Seal a small piston against air from one side only. The bore is 6 mm, honed, hard anodised and greased; the hub that carries the seal is 4 mm across. Take the face of the piston's disc as datum: the disc is 5.7 mm across and backs the seal, and 1.35 mm behind it a guide band closes the space. Pressure comes from the band's side at 2.5 to 8 bar, with 12 bar at proof. The disc's side is open to the atmosphere.

Friction matters most here. A spring that has only 2.7 N left at the end of the return must bring the piston home once the air is exhausted. The stroke is 5.1 mm, at up to 500 mm/s, between -20 and 80 °C. Quantity: 8,000 a year.

Because the pressure has one direction, I use a U-cup with its lips toward the air. At rest each lip presses by only 0.1 mm, on the hub and on the bore; under pressure the open groove lets the air spread them. When the port is exhausted the force drops again, which suits the weak spring.

The material is nitrile rubber, compression moulded, which suits grease and this temperature range. The seal is 1.25 mm long and so has 0.1 mm of free room. Its lips are 0.25 mm thick at their ends, and the groove between them is 0.6 mm deep.

The heel is 5.8 mm across. It clears the bore by 0.1 mm and does not rub at rest.

Each lip is bevelled back 0.15 mm at its end. The mould parts at that end, so any flash stays clear of the sealing edge.

The model, in CadQuery:

```python
"""Piston seal. Origin: in the plane of the lips' ends, with the heel toward +Z."""

import cadquery as cq

BORE = 6
HUB_D = 4  # carries the band and the seal
SEAL_L, SEAL_HEEL_D = 1.25, 5.8
LIP_T, LIP_L, LIP_PRELOAD = 0.25, 0.6, 0.1
LIP_BEVEL = 0.15  # sets each sealing edge away from the lip's end, where the mould parts
LIP_ROOT_GAP = 0.3
LIP_INNER_R, LIP_OUTER_R = HUB_D / 2 - LIP_PRELOAD, BORE / 2 + LIP_PRELOAD


def seal_groove_outline():
    """The open groove between the seal's lips, which the air spreads."""
    middle, inset = (HUB_D + SEAL_HEEL_D) / 4, LIP_BEVEL + LIP_T
    return [(LIP_INNER_R + inset, 0), (LIP_OUTER_R - inset, 0), (middle + LIP_ROOT_GAP / 2, LIP_L), (middle - LIP_ROOT_GAP / 2, LIP_L)]


seal = (
    cq.Workplane("XZ")
    .polyline(
        [
            (LIP_INNER_R + LIP_BEVEL, 0),
            (LIP_OUTER_R - LIP_BEVEL, 0),
            (LIP_OUTER_R, LIP_BEVEL),
            (SEAL_HEEL_D / 2, LIP_L),
            (SEAL_HEEL_D / 2, SEAL_L),
            (HUB_D / 2, SEAL_L),
            (HUB_D / 2, LIP_L),
            (LIP_INNER_R, LIP_BEVEL),
        ]
    )
    .close()
    .revolve(360, (0, 0, 0), (0, 1, 0))
)
groove = cq.Workplane("XZ").polyline(seal_groove_outline()).close().revolve(360, (0, 0, 0), (0, 1, 0))

result = seal.cut(groove)
```
